Chips and coolant mist must stay out of a ball screw's nut, and grease must stay in. We need 200 wipers a year for this, one for each end of the nut.

Zero is the nut's end face, with z pointing outward. The shaft is 49 mm in diameter. It has two right-hand grooves with a 30 mm lead, each shaped for a 7.5 mm ball centred 25 mm from the axis. At z = 0 the grooves' centres stand at 153 and 333 degrees.

A steel ring 10 mm thick holds the wiper against the face. Its bore is 65 mm, with a recess 78.3 mm in diameter and 3.1 mm deep on the nut's side. Four M3 screws cross the recess at 36.5 mm radius, at 55, 125, 235 and 305 degrees.

The shaft turns at up to 1,200 rpm. There is no pressure to hold, and drag should be next to nothing.

Low drag and no pressure suit a close labyrinth better than a rubbing lip. Acetal is kind to the shaft if the two do touch, and it can be turned from tube.

The bore is 49.3 mm, 0.15 mm clear of the shaft all round. Two helical ribs of 3.6 mm section radius fill the grooves with about the same play, and push chips along as the shaft turns.

Such ribs work only in phase with the thread. A rim, 78 mm in diameter and 3 mm thick, lies in the ring's recess, and four notches 3.4 mm wide fit round the screws. Their play of 0.2 mm each way lets the wiper turn by 0.3 degrees, which shifts the ribs by less than 0.03 mm along the shaft. The notches are open outward, so they can be milled from the rim's edge.

The sleeve is 64.7 mm in diameter and ends flush with the ring.

CAD program (CadQuery, mm):

```python
"""Wiper."""

import math
import cadquery as cq

PITCH_R, LEAD, STARTS = 25, 30, (0, 180)
BALL_D = 7.5
LEAD_ANGLE = math.atan(LEAD / (2 * math.pi * PITCH_R))
SHAFT_D = 49
NUT_L = 165.5
RING_L = 10
RING_BORE = 65
BODY_END = NUT_L / 2 - RING_L
WIPER_PLAY, RIM_D, RIM_T = 0.15, 78, 3  # the rim lies under the end ring
RIB_R = BALL_D / 2 - WIPER_PLAY
WIPER_BORE = SHAFT_D + 2 * WIPER_PLAY
RING_SCREW_R, RING_SCREW_ANGLES = 36.5, (55, 125, 235, 305)
M3 = 3
M3_CLEAR = 3.4
HELIX_WAY = (0, math.cos(LEAD_ANGLE), math.sin(LEAD_ANGLE))
ACROSS = cq.Plane((PITCH_R, 0, 0), xDir=(1, 0, 0), normal=HELIX_WAY)  # square to the helix; x points outward


def along_helix(body, angle, z=0):
    return body.rotate((0, 0, 0), (0, 0, 1), angle).translate((0, 0, z + angle / 360 * LEAD))


def rib(radius, angle):
    """A round section carried along the ball thread's helix."""
    helix = cq.Wire.makeHelix(LEAD, angle / 360 * LEAD, PITCH_R)
    return cq.Workplane(ACROSS).circle(radius).sweep(helix, isFrenet=True)


first, span = (BODY_END - BALL_D) / LEAD * 360, (RING_L + 2 * BALL_D) / LEAD * 360

rim = cq.Workplane("XY").circle(RIM_D / 2).extrude(RIM_T)
for a in RING_SCREW_ANGLES:  # the screws key it in phase with the thread
    slot = (
        cq.Workplane("XY")
        .center(RING_SCREW_R + M3 / 2, 0)
        .slot2D(M3 + M3_CLEAR, M3_CLEAR)
        .extrude(RIM_T)
        .rotate((0, 0, 0), (0, 0, 1), a)
    )
    rim = rim.cut(slot)

wiper = (
    cq.Workplane("XY")
    .circle(RING_BORE / 2 - WIPER_PLAY)
    .extrude(RING_L)
    .union(rim)
    .cut(cq.Workplane("XY").circle(WIPER_BORE / 2).extrude(RING_L))
)
for a in STARTS:
    wiper = wiper.union(along_helix(rib(RIB_R, span), first, -BODY_END).rotate((0, 0, 0), (0, 0, 1), a))

result = wiper.intersect(cq.Workplane("XY").circle(RIM_D).extrude(RING_L))
```
